- The pivot of a keg coupler's hand lever, taken out whenever the seals round the coupler's sliding tube are changed.
- Datum: the lever's outer face on the side where the pin goes in. The lever is 31 mm wide.
- First arm: 6 mm hole, from 0 to 5.9 mm deep.
- Body's boss: 18.6 mm wide, 6 mm hole, between the arms, whose inner faces are 19.2 mm apart.
- Second arm: from 25.1 to 31 mm deep; its hole may be of any kind up to 6 mm.
- The arms must not be pulled together onto the boss.
- Load: 370 N across the pin at the boss, turning through 25° at each keg change.
- Removable with a hand tool; must not work loose. Wet. 10,000 a year.

A screwed pin comes out with one tool and needs no loose clip. The shank is 5.92 mm, which turns freely in the 6 mm holes, and its end carries an M5 thread for the second arm.

Tightening must not pinch the fork. So the shank ends in a shoulder 25.3 mm under the head, which seats on the second arm's inner face. The head then stands 0.2 mm off the first arm and never clamps it. The thread ends flush with the lever's far side; removable thread lock keeps it there.

Bending governs, not shear. Take each arm's push at the arm's middle and the load spread along the boss. The shank's middle then bears 185 × (12.55 − 4.65) = 1460 N·mm, which is 72 MPa. The 4.5 mm relief beside the shoulder bears 185 × 2.95 = 546 N·mm, which is 62 MPa, and half the load on its 15.8 mm² adds 12 MPa of shear. Annealed 304 yields at about 205 MPa.

The head, 11.4 mm across, is knurled for the fingers and slotted for a blade. In stainless 304 the blank can be cold headed, with knurl and thread rolled and the slot sawn.

The part in OpenSCAD (millimetres):

```openscad
// Hinge pin. The head stands on z = 0 and the shank runs down from it; the lever's outer face, the brief's datum, is at z = -0.2.
// The shoulder seats on the second arm, so the fork isn't pinched.

$fn = 96;
eps = 0.01;

LEVER_W = 31;
EYE_GAP = 19.2;

// M5, set with thread lock
PIN_D = 5.92;
PIN_THREAD = 5;
PIN_PITCH = 0.8;

HEAD_D = 11.4;
HEAD_H = 7;
HEAD_GAP = 0.2;
KNURL_TEETH = 24;
KNURL_DEPTH = 0.3;
DRIVE_W = 1.2;
DRIVE_DEPTH = 1.5;

PIN_L = LEVER_W + HEAD_GAP;
PIN_SHOULDER = (LEVER_W + EYE_GAP) / 2 + HEAD_GAP;

neck = (PIN_THREAD - 0.65 * PIN_PITCH) / 2;

// Outline of the straight knurl on the hinge pin's head.
module knurl() {
    polygon([
        for (k = [0 : 2 * KNURL_TEETH - 1])
            let (r = HEAD_D / 2 - KNURL_DEPTH * (k % 2), a = 180 * k / KNURL_TEETH)
                [r * cos(a), r * sin(a)]
    ]);
}

module pin() {
    rotate_extrude()
        polygon([
            [0, -PIN_L],
            [PIN_THREAD / 2 - 0.3, -PIN_L],
            [PIN_THREAD / 2, 0.3 - PIN_L],
            [PIN_THREAD / 2, -PIN_SHOULDER - PIN_PITCH],
            [neck, -PIN_SHOULDER - PIN_PITCH],
            [neck, -PIN_SHOULDER],
            [PIN_D / 2, -PIN_SHOULDER],
            [PIN_D / 2, eps],
            [0, eps]
        ]);
}

module head() {
    linear_extrude(HEAD_H)
        knurl();
}

module drive() {
    translate([-HEAD_D / 2 - eps, -DRIVE_W / 2, HEAD_H - DRIVE_DEPTH])
        cube([HEAD_D + 2 * eps, DRIVE_W, DRIVE_DEPTH + eps]);
}

difference() {
    union() {
        pin();
        head();
    }
    drive();
}
```
